House cables plug into recessed bays on both sides of a home inverter. Near the foot of each bay, this part gathers them and leads them down.

- Mount: the bay's upright rear panel, with two 3.4 mm holes side by side, 60 mm apart. Panel and backing plate are 5 mm thick together. M3 x 10 screws are put in from behind.
- Cables: on one side two of about 18 mm and one of 7 mm; on the other six of 6 mm, two of 7 mm and an earth wire. They pass through vertically, and their sheaths must not be cut.
- Room: the bay is 38 mm deep from the panel's face and 115 mm wide. Nothing may stand out of it.
- Load: a 100 N tug on a cable, downward at the outermost point.
- Site: garage or sheltered outside wall, with rain and dust.
- One per bay, 40,000 a year.

Cables need a smooth edge to lie against, and round rod has one without further work. The bail is a U of 6 mm stainless rod, which needs no coating that cables could rub off.

Its legs stand 60 mm apart on the panel's holes, and its outer side ends 36 mm from the panel, 2 mm inside the bay. That leaves an opening of 54 x 30 mm. The two 18 mm cables and the 7 mm one take 43 mm side by side; the thinner cables of the other bay lie in two layers. 

Both ends are tapped M3, 8 mm deep. A 10 mm screw passes 5 mm of sheet and has 5 mm left for the thread.

A cable that lies close to one leg puts nearly the whole tug on it, and bends it with up to 100 x 33 = 3,300 N mm. At the tapped end the rod's section modulus is 19.9 mm³, so the stress is at most 166 MPa, below the steel's yield of about 200 MPa.

CAD program (CadQuery, mm):

```python
"""Cable bail. The cables of a bay are led down through it; both ends are tapped M3.
The panel's face is z = 0; z points out of the bay, and y is up."""

import cadquery as cq


def spaced(count, pitch):
    return [(k - (count - 1) / 2) * pitch for k in range(count)]


BAIL_W = 60
BAIL_REACH = 33
BAIL_WIRE = 6
BAIL_BEND = 9
BAIL_SCREWS = [(u, 0) for u in spaced(2, BAIL_W)]
BAIL_HOLE_D = 3
BAIL_HOLE_DEPTH = 8

path = (
    cq.Workplane("XZ")
    .moveTo(-BAIL_W / 2, 0)
    .lineTo(-BAIL_W / 2, BAIL_REACH - BAIL_BEND)
    .tangentArcPoint((-BAIL_W / 2 + BAIL_BEND, BAIL_REACH), relative=False)
    .lineTo(BAIL_W / 2 - BAIL_BEND, BAIL_REACH)
    .tangentArcPoint((BAIL_W / 2, BAIL_REACH - BAIL_BEND), relative=False)
    .lineTo(BAIL_W / 2, 0)
    .wire()
)

blank = (
    cq.Workplane("XY")
    .moveTo(-BAIL_W / 2, 0)
    .circle(BAIL_WIRE / 2)
    .sweep(path)
)

holes = (
    cq.Workplane("XY")
    .pushPoints(BAIL_SCREWS)
    .circle(BAIL_HOLE_D / 2)
    .extrude(BAIL_HOLE_DEPTH)
)

result = blank.cut(holes)
```
